An armrest's load-bearing arm turns on the 22 mm journal of a cross shaft, and someone may lean on its pad with 75 kg, 450 mm ahead of the shaft. In use it rests on two hardened pegs, 10 mm in diameter, that stand 15 mm out of a collar beside it, 20 mm directly above and below the shaft's centre. By hand it folds up 100 degrees and drops back. Between that collar and an end cap 60 mm across there are 16 mm. The pad's steel plate lies 74 mm above the shaft, from 100 to 426 mm ahead. The joint must take grease without being dismantled. Clinic use, wiped daily; 300 a year.

735 N at 450 mm is 331 N m, and the two pegs, 40 mm apart, take it as 8.3 kN each. They reach 14.5 mm into the 15 mm plate, which makes about 57 MPa of bearing pressure. I cut the arm from S355 by laser, which also makes the peg slots; the 22 mm bore is reamed after the pad's plate is welded on.

Each slot is an arc that lets the arm swing 100 degrees. Its closed end meets the peg above or below the shaft, where solid plate backs it up instead of the thin web beside the slot.

The hub is 62 mm across, just over the cap's size. From there the arm widens into two bars round a window, then runs on as one bar that tapers from about 34 mm deep to 15. That bar sees at most about 93 MPa, some 265 mm ahead of the shaft, even without the help of the pad's plate. An M5 hole in the heel, with a 3 mm duct, leads grease to the upper slot.

The model, in build123d:

```python
"""Arm, drawn in side view: the shaft's axis is Z, X points ahead and Y up."""

import math
from collections import namedtuple
from build123d import *

Ear = namedtuple("Ear", "x y r")
UP = (0, 0, 1)
AFT = (-1, 0, 0)
ARM_FOLD = 100
PITCH = {3: 0.5, 4: 0.7, 5: 0.8, 6: 1, 8: 1.25, 10: 1.5, 12: 1, 16: 1.5, 22: 1}
CORE = {3: 2.5, 4: 3.3, 5: 4.2, 6: 5, 8: 6.8, 10: 8.5}
ARM_JOURNAL_D = 22
ARM_T = 15
ARM_TOP = 74
HUB_R = 31
ARM = [Ear(0, 0, HUB_R), (90, -7, 60), (182, 33, 120), (251, 49, 200), (428, 59, 8), (428, ARM_TOP, 2), (94, ARM_TOP, 15), (-HUB_R, 25, 2)]
ARM_WINDOW = [(42, 29, 3), (62, 9, 6), (131, 39, 60), (222, 59, 1.5), (106, 60, 12)]
GREASE_HOLE_Z = 17  # in the heel; it leads to the upper dog's slot
GREASE_THREAD, GREASE_DUCT = 8, (3, 30)  # across and deep
DOG_R = 20
DOG_D = 10


def at(point, normal=UP, across=None):
    return Location(Plane(origin=point, z_dir=normal, x_dir=across))


def outline(corners):
    rings = [(Vector(c[0], c[1]), c.r if isinstance(c, Ear) else 0) for c in corners]
    lines = []
    for (a, ra), (b, rb) in zip(rings, rings[1:] + rings[:1]):
        out = (b - a).normalized().rotate(Axis.Z, -math.degrees(math.acos((ra - rb) / (b - a).length)))
        lines.append((a + out * ra, b + out * rb))
    with BuildSketch() as sketch:
        with BuildLine():
            for (start, end), (following, _) in zip(lines, lines[1:] + lines[:1]):
                Line(start, end)
                if (following - end).length > 1e-6:
                    TangentArc(end, following, tangent=end - start)
        make_face()
        for corner in corners:
            if len(corner) == 3 and not isinstance(corner, Ear):
                fillet(sketch.vertices().sort_by_distance((*corner[:2], 0))[0], corner[2])
    return sketch.sketch if sketch.face().normal_at().Z > 0 else Sketch([-sketch.face()])


def arc_slot(radius, start, end, width):
    with BuildSketch() as sketch:
        with BuildLine(mode=Mode.PRIVATE):
            path = CenterArc((0, 0), radius, start, end - start)
        SlotArc(path, width)
    return sketch.sketch


def drill(d, depth):
    Cylinder(d / 2, depth, align=(Align.CENTER, Align.CENTER, Align.MAX), mode=Mode.SUBTRACT)


def tap_blind(d, thread):
    drill(d, thread)
    drill(CORE[d], thread + 2 * PITCH[d] + 1)


def through(d, *points):
    with Locations(*points):
        Hole(d / 2)


DOG_ANGLES = (90, 270)  # above and below the journal: both bear on the solid of the arm

with BuildPart() as arm:
    extrude(outline(ARM), ARM_T)
    extrude(outline(ARM_WINDOW), ARM_T, mode=Mode.SUBTRACT)
    for angle in DOG_ANGLES:
        extrude(arc_slot(DOG_R, angle - ARM_FOLD + 0.8, angle - 0.8, DOG_D + 0.6), ARM_T, dir=UP, mode=Mode.SUBTRACT)
    through(ARM_JOURNAL_D, (0, 0))
    with Locations(at((-HUB_R, GREASE_HOLE_Z, ARM_T / 2), AFT)):
        tap_blind(5, GREASE_THREAD)
        drill(*GREASE_DUCT)

result = arm.part
```
